- The toothed disc that drives a rubber track belt by its inner lugs.
- The belt's inner face rolls at radius 101 mm on two smooth rims, one on each side of the disc. Its cords lie 4 mm further out, where the lugs have a pitch of 60 mm.
- Each lug is 20 mm high, 26 mm long at its root and 14 mm at its tip.
- The disc sits on a steel hub's 50 mm spigot.
- Four M8 bolts on a 106 mm circle clamp the rims against it.
- Torque: 85 N m steady, 200 N m peak, both ways.
- Grit, mud and water. Weight counts, as it hangs at the robot's tail.
- 80 a year.

The cord line sets the tooth count: 2π × 105 / 60 = 11. The tooth form is flat, so the laser cuts it from 12 mm S355 with no gear cutting. The disc is welded to its hub.

A lug has to roll in and out with grit on it. Each gap is 29 mm wide for the 26 mm lug and reaches 21.5 mm in from the belt's face for its 20 mm height, and its inner part narrows toward the lug's tip. The disc's outside radius is 100 mm, 1 mm below the rims, so they carry the belt and the teeth only push.

At 200 N m the belt pulls 1,905 N. If one tooth took it all at its tip, 19 mm above its root of about 25 × 12 mm, the stress there would be near 29 MPa. So there is metal to spare further in: four slots of 56 × 32 mm between the bolt holes take out 0.6 kg.

The part in build123d (millimetres):

```python
"""Sprocket plate. Each gap is full enough for a lug to roll in and out."""

from build123d import *

CUT = Mode.SUBTRACT
CLEAR = {3: 3.4, 4: 4.5, 5: 5.5, 6: 6.6, 8: 9, 10: 11, 12: 13.5, 16: 18}  # ISO 273 medium
LUG_H = 20
LUG_ROOT = 26
LUG_TIP = 14
LUG_PLAY = 1.5
SPROCKET_R = 101
SPROCKET_TEETH = 11
HUB_D = 50
TOOTH_T = 12
RIM_PCD = 106


def outline(*corners, plane=Plane.XY):
    """A sketch through corners (u, v) or (u, v, radius)."""
    with BuildSketch(plane) as sketch:
        with BuildLine():
            Polyline(*[c[:2] for c in corners], close=True)
        make_face()
        for corner in corners:
            if len(corner) > 2:
                fillet(sketch.vertices().sort_by_distance((*corner[:2], 0))[0], corner[2])
    return sketch.sketch


def symmetric(*corners, plane=Plane.XY):
    """The same for an outline that is given by its right half, from the bottom up."""
    return outline(*corners, *[(-c[0], *c[1:]) for c in reversed(corners)], plane=plane)


half = LUG_ROOT / 2 + LUG_PLAY
gap = symmetric((half, -3), (half, 12, 10), (LUG_TIP / 2 + 3, LUG_H + LUG_PLAY, 4))
with BuildPart() as plate:
    with BuildSketch():
        Circle(SPROCKET_R - 1)
        with Locations(*[Rot(0, 0, k * 360 / SPROCKET_TEETH) * Pos(0, -SPROCKET_R) for k in range(SPROCKET_TEETH)]):
            add(gap, mode=CUT)
        Circle(HUB_D / 2 + 0.1, mode=CUT)
        with PolarLocations(RIM_PCD / 2, 4, 45):
            Circle(CLEAR[8] / 2, mode=CUT)
        with PolarLocations(RIM_PCD / 2, 4):
            SlotOverall(56, 32, rotation=90, mode=CUT)
    extrude(amount=TOOTH_T / 2, both=True)

result = plate.part
```
